Under a washing tunnel, a sump turns 14 l/s of water back into a rotating drum screen. You have its near side wall, 40 a year, without dies.

Datum: the high end of the sump's floor, on the centreline. The floor is 240 mm wide, falls 7° toward the drum and will be trimmed to your wall. The tunnel's pan rises 12.5° in that direction. End plates stand square to the pan, at 0 and 880 mm along it. Meet the pan's underside 290 mm from centre, 114 mm above the datum measured square to the pan.

The drum's inlet lip has a 260 mm bore. It begins 975 mm from the datum horizontally, with its axis 45 mm lower. The water must land beyond the lip, and nothing may touch it. A cross tube, centred 923 mm away with its underside 13 mm above the datum, steadies the wall's top edge.

The water holds feathers, grit and a little peracetic acid.

The wall has to gather water under a wide pan and deliver it through a 260 mm hole. One 1.5 mm sheet of 304, laser-cut and folded, does both without a seam between sump and spout.

Its upper part is a wing that slopes in from 290 to 120 mm off centre. Below that the wall stands upright, as a wedge that deepens toward the drum because floor and pan slope opposite ways.

Past the end plate the wall becomes the cheek of a spout, turned in by 15°. Without the turn its lower corner would pass the lip √(121.5² + 74²) = 142 mm from the drum's axis, and the bore's radius is 130 mm. Turned in, it clears by about 6 mm. The spout ends some 33 mm beyond the lip's outer face.

The mouth is then 177 mm wide. Even at critical depth, 14 l/s stands (0.079² / 9.81)^⅓ = 0.086 m deep there, and the cheek is about 135 mm high. Its top is cut level to meet the cross tube.

The model, in FreeCAD:

```python
"""Near sump side. A wing under the pan, a wedge down to the floor, and a cheek of the snout, which is turned in to enter the drum."""

import math
import FreeCAD as App
import Part
from FreeCAD import Vector

X = Vector(1, 0, 0)
Z = Vector(0, 0, 1)
SKIN = 1.5  # thickness of the wall's sheet
SLOPE = 12.5
SIN, COS = (f(math.radians(SLOPE)) for f in (math.sin, math.cos))
TUNNEL_Y, TUNNEL_Z = -145, 1458
TUNNEL = App.Placement(Vector(0, TUNNEL_Y, TUNNEL_Z), App.Rotation(X, -SLOPE))
HALF = 495  # half the width of the tunnel
TUNNEL_H = 760
KEEL = 110  # depth of the pan's vee
SUMP_U = (1765, 2645)
SUMP_WING, SUMP_HALF, SUMP_NECK_H = 290, 120, -150
SUMP_HEEL_H, SUMP_FALL, SUMP_L = -160, 7, 1015  # its floor falls from the heel toward the drum
SNOUT = dict(top=742, knee=8, turn=15)
LIP_BORE = 260


def tunnel_h(u, z):
    """The tunnel's level that has the height z at u."""
    return (z - TUNNEL_Z + u * SIN) / COS


def pan_h(x):
    """The underside of the pan's vee."""
    return -KEEL * (1 - abs(x) / HALF)


def across(u=0):
    """A sketch plane across the machine: x to the right, height up."""
    return App.Placement(Vector(0, u, 0), App.Rotation(X, 90))


def folded(points, thick, radius=None):
    """The section of a folded sheet: one face runs through the points, and the metal lies to its left."""
    radius = radius or thick
    face = [Vector(*p) for p in points]
    ways = [(b - a).normalize() for a, b in zip(face, face[1:])]
    lefts = [Z.cross(way) for way in ways]
    rails = []
    for depth in (0, thick):
        last = face[0] + lefts[0] * depth
        for corner, way, way_on, left, left_on in zip(face[1:], ways, ways[1:], lefts, lefts[1:]):
            hand = math.copysign(1, way.cross(way_on).z)
            bend = radius + thick if hand > 0 else radius
            centre = corner - way * (bend * math.tan(way.getAngle(way_on) / 2)) + left * (hand * bend)
            arc = [centre - n * (hand * bend - depth) for n in (left, (left + left_on).normalize(), left_on)]
            rails += [Part.LineSegment(last, arc[0]).toShape(), Part.Arc(*arc).toShape()]
            last = arc[2]
        rails.append(Part.LineSegment(last, face[-1] + lefts[-1] * depth).toShape())
    ends = [Part.LineSegment(face[k], face[k] + lefts[k] * thick).toShape() for k in (0, -1)]
    return Part.Face(Part.Wire(Part.sortEdges(rails + ends)[0]))


SUMP_MOUTH_H = tunnel_h(SUMP_U[0], SNOUT["top"])
SUMP = App.Placement(Vector(0, SUMP_U[1], SUMP_HEEL_H), App.Rotation(X, SLOPE + SUMP_FALL))  # in the tunnel: the floor lies on z = 0 and runs from the heel toward -y
SNOUT_ROOT = SUMP.inverse().multVec(Vector(0, SUMP_U[0], SUMP_MOUTH_H)).y
SNOUT_KNEE = SNOUT_ROOT - SNOUT["knee"]
SNOUT_WAY = [(SUMP_HALF, SNOUT_KNEE), (SUMP_HALF - (SUMP_L + SNOUT_KNEE) * math.tan(math.radians(SNOUT["turn"])), -SUMP_L)]

tunnel = SUMP.inverse()

cheek = folded([(SUMP_HALF, SNOUT_ROOT), *SNOUT_WAY], SKIN).extrude(Z * LIP_BORE)
above = Part.makeBox(HALF, SUMP_U[1], LIP_BORE, Vector(0, 0, SNOUT["top"]))
cheek = cheek.cut(above.transformed((TUNNEL * SUMP).inverse().toMatrix()))

side = folded([(SUMP_WING, pan_h(SUMP_WING)), (SUMP_HALF, SUMP_NECK_H), (SUMP_HALF, -TUNNEL_H)], SKIN)
side = side.extrude(Z * (SUMP_U[1] - SUMP_U[0]))
side = side.transformed((tunnel * across(SUMP_U[1])).toMatrix())
side = side.common(Part.makeBox(HALF, SUMP_L, TUNNEL_H, Vector(0, SNOUT_ROOT, 0)))

result = side.fuse(cheek).removeSplitter()
Part.show(result)
```
